All the power electrics of a small indoor robot are to be built up on the bench and lowered into its body as one unit, on a part made 50 times a year. The body's floor is flat over 295 x 168 mm, with screws from below, M3, at (±84, ±60) from its centre, and 8 mm posts at (±90, ±79). The unit carries a 64 x 90 mm drive board centred at (-46, -17) with M3 holes 56 x 82 apart, a converter at (-47, 50) with holes 43 x 17 apart, both 8 mm above the floor, a bracket over a 320 g battery with M3 fixings at (86, 2), (86, -22), (-8, 2) and (-8, -22), and fuse holders fixed by M3 at (40, 57) and (-6, 57).

Nothing may stick out below, since the part lies flat on the floor, and every nut and stud must stay put while someone works from one side. Pressed-in fasteners do both.

The part is a flat blank of 1.5 mm 5052, laser cut with no bends. Twelve 4.2 mm holes take clinch nuts for the four floor screws and standoffs for the two boards. Six 3 mm holes take M3 studs for the battery bracket and fuse holders. With two hole sizes only, studs can't be mixed up with nuts or standoffs.

The outline is 184 x 136 mm with 4 mm corners. That puts 8 mm of sheet outside each floor screw's centre and keeps the edge at y = 68, 7 mm short of the posts. The battery is the heaviest load at 320 g, about 3 N, and the floor supports the sheet under it, so thin sheet is enough.

The part in build123d (millimetres):

```python
"""Tray. Takes the pressed-in nuts, studs and standoffs for all the power electrics"""

from build123d import *

BOTH = (1, -1)
THIN_T = 1.5
TRAY_L, TRAY_W, TRAY_R = 184, 136, 4
TRAY_SCREWS = [(84 * a, 60 * b) for a in BOTH for b in BOTH]
CLINCH_HOLE = 4.2
STUD_HOLE = 3
PACK_X = 39
PACK_Y = -10
BRACKET_HOLES = (94, 24)
BRACKET_STUDS = [(PACK_X + a * BRACKET_HOLES[0] / 2, PACK_Y + b * BRACKET_HOLES[1] / 2) for a in BOTH for b in BOTH]
FUSE_STUDS = [(40, 57), (-6, 57)]
BOARD_AT, BOARD_HOLES = (-46, -17), (56, 82)
CONVERTER_AT = (-47, 50)
CONVERTER_HOLES = (43, 17)
BOARD_STANDOFFS = [(x + a * dx / 2, y + b * dy / 2) for (x, y), (dx, dy) in ((BOARD_AT, BOARD_HOLES), (CONVERTER_AT, CONVERTER_HOLES))
                   for a in BOTH for b in BOTH]

with BuildPart() as tray:
    with BuildSketch():
        RectangleRounded(TRAY_L, TRAY_W, TRAY_R)
        with Locations(*TRAY_SCREWS, *BOARD_STANDOFFS):
            Circle(CLINCH_HOLE / 2, mode=Mode.SUBTRACT)
        with Locations(*BRACKET_STUDS, *FUSE_STUDS):
            Circle(STUD_HOLE / 2, mode=Mode.SUBTRACT)
    extrude(amount=THIN_T)

result = tray.part
```
